At the mouth of a robot's telescopic mast, a 45 mm anodised tube slides out of a fixed 60 mm one. Design the bush that guides it there and keeps the rain out.

The datum is the fixed tube's top end. Its bore is 54 mm. Seventeen below the datum are two M4 threaded holes, 120 degrees apart, for set screws. The rain is kept off by a bought rod wiper, 45 × 53 × 4 mm, which needs a seat.

When the mast is down, the cap on the sliding tube stops 39 mm above the datum. At least 25 mm must stay open there for fingers.

A push on the raised camera presses the sliding tube sideways into the bush with about 240 N. It works dry, from 0 to 40 °C. Sixty robots a year, one bush each.

Dry sliding on anodised aluminium points to acetal. Bore and outer seat are turned in one set-up, so the inner tube stands in the middle of the outer one.

The bush reaches 40 mm down into the tube and guides over some 43 mm. With 240 N that is 240 / (45 × 43) = 0.12 MPa on average.

Acetal moves with heat, and the fits allow for it. The bore is 45.3 mm; cooling from 20 to 0 °C takes about 0.1 of that 0.3 clearance. The outside is 53.8 mm in a 54 bore, and grows by about 0.12 at 40 °C, so the tube doesn't squeeze it.

A 60 mm head, 9 thick, covers the tube's end and holds the wiper in a groove under a lip. It leaves 30 mm open below the cap. Two dimples, 2.1 deep, take the set screws' tips; they go halfway through the wall, so the bore isn't marked.

The wiper seals only the sliding tube. Rain that runs down the mast would still creep in under the head, where it lies on the fixed tube's end, and along the set screws' threads. So the bush is fitted with neutral-curing silicone sealant: a thin bead all round the tube's end, squeezed flat by the head, and a drop on each screw's thread. Sealant holds poorly on smooth acetal, so the head's underside is roughened with abrasive paper first. The screws go in while the bead is wet, and what comes out is wiped flush with the tube.

The part in CadQuery (millimetres):

```python
"""Top bush. z counts up from the robot's floor plate; the datum, the fixed tube's top end, lies at z = 901."""

import cadquery as cq

MAST_D = 60
RAM_D = 45
SPIGOT_D = 53.8
WIPER_GROOVE, WIPER_LIP = (53, (904.5, 908.65)), 50
MAST_TOP = 901
BUSH_TOP = 910
BUSH_SCREW_Z = 884
BUSH_DIMPLE = (4.1, 2.1)

groove_d, (groove_bottom, groove_top) = WIPER_GROOVE

# the turned section, as (diameter, z)
TOP_BUSH = [
    (RAM_D + 0.3, MAST_TOP - 40),
    (SPIGOT_D, MAST_TOP - 40),
    (SPIGOT_D, MAST_TOP),
    (MAST_D, MAST_TOP),
    (MAST_D, BUSH_TOP),
    (WIPER_LIP, BUSH_TOP),
    (WIPER_LIP, groove_top),
    (groove_d, groove_top),
    (groove_d, groove_bottom),
    (RAM_D + 0.3, groove_bottom),
]
BUSH_ANGLES = (30, 150)

# fitted with sealant under its head and on the set screws
bush = (
    cq.Workplane("XZ")
    .polyline([(d / 2, z) for d, z in TOP_BUSH])
    .close()
    .revolve(360, (0, 0, 0), (0, 1, 0))
)
bush = bush.faces("<Z").edges().chamfer(1)
bush = bush.faces(">Z").edges(cq.selectors.RadiusNthSelector(-1)).chamfer(0.5)
bush = bush.faces(">Z").edges(cq.selectors.RadiusNthSelector(0)).chamfer(0.3)

dimple_d, dimple_depth = BUSH_DIMPLE
dimple = (
    cq.Workplane("YZ", origin=(SPIGOT_D / 2, 0, BUSH_SCREW_Z))
    .circle(dimple_d / 2)
    .extrude(-dimple_depth)
)
for angle in BUSH_ANGLES:
    bush = bush.cut(dimple.rotate((0, 0, 0), (0, 0, 1), angle))

result = bush
```
